A small circuit board for the foot's load sensors sits in a pocket in the ankle block of an exoskeleton. This piece closes the pocket and carries the board.

Datum: the ankle's axis on the block's inner face; y back, z up, depth into the block.

- Pocket: y ±14.5, z −81 to −20, 26 mm deep.
- Block face: y ±53 from the foot up to z −40, widening above that to ±57 at z −26. M3 threads at y ±48, z −62.
- Board 52 × 22 × 1.6 mm, upright, with holes at y 0, z −32 and −76, for 2.9 × 9.5 mm tapping screws.
- A 2.5 mm lead comes in from above the board.
- The shoe's binding, with its strap, is 6 mm from the face.
- Knocks and wiping, no structural load. The same piece serves both ankles.
- 140 a year.

There is no load to speak of, but there are bosses, a slot and a thin plate in one piece. PA12 printed from powder gives all of that without a tool.

The plate is 2 mm thick. With the screw heads it takes under 4 mm of the 6 mm to the binding's strap. It spreads to y ±52.5 at the bottom to reach the two M3 screws and narrows upward, where it has only the pocket to cover.

Two bosses, 7 mm across and 9 mm tall, carry the board inside the pocket. The tapping screw has 7.9 mm left below the board, so it bites over its full length without coming through the lid. Their holes are 2.3 mm. Lid and board come out together, with the board's free side in view.

A slot 12 × 5 mm above the board's upper edge lets the lead in. The outline is the same front and back, so the piece fits either ankle.

CAD program (OpenSCAD, mm):

```openscad
// Ankle lid. The origin is on the ankle's axis in the middle of the block; X runs into the block, whose inner face lies at x = -15.

$fn = 96;

ANKLE_HALF = 15;
ANKLE_BASE = 53;
ANKLE_LID_SCREWS = [[-48, -62], [48, -62]];
FOOT_BOARD_HOLES = [[-22, 0], [22, 0]];
FOOT_BOARD_Z = -54;
CLEAR = 3.4;  // M3 clearance hole
THICK = 2;
BOSS_LENGTH = 9;
eps = 0.01;

// Stands an (x, y) profile up as (y, z), with its extrusion along X from the given x.
module level(x) {
    translate([x, 0, 0]) rotate([90, 0, 90]) children();
}

module outline() {
    half = ANKLE_BASE - 0.5;
    hull() {
        offset(r = 6) offset(delta = -6)
            polygon([
                [half, -82], [half, -54], [20, -17],
                [-20, -17], [-half, -54], [-half, -82]
            ]);
        // The bottom corners have a smaller radius.
        for (side = [-1, 1])
            translate([side * (half - 4), -82 + 4]) circle(r = 4);
    }
}

module oblong(u0, u1, v0, v1) {
    radius = (v1 - v0) / 2;
    hull()
        for (u = [u0 + radius, u1 - radius])
            translate([u, v0 + radius]) circle(r = radius);
}

module plate() {
    linear_extrude(THICK)
        difference() {
            outline();
            for (p = ANKLE_LID_SCREWS)
                translate(p) circle(d = CLEAR);
            oblong(-6, 6, -26.5, -21.5);
        }
}

difference() {
    union() {
        level(-ANKLE_HALF - THICK) plate();
        for (p = FOOT_BOARD_HOLES)
            level(-ANKLE_HALF - eps)
                translate([0, FOOT_BOARD_Z + p[0], 0])
                    cylinder(d = 7, h = BOSS_LENGTH + eps);
    }
    for (p = FOOT_BOARD_HOLES)
        level(-ANKLE_HALF)
            translate([0, FOOT_BOARD_Z + p[0], 0])
                cylinder(d = 2.3, h = BOSS_LENGTH + eps);
}
```
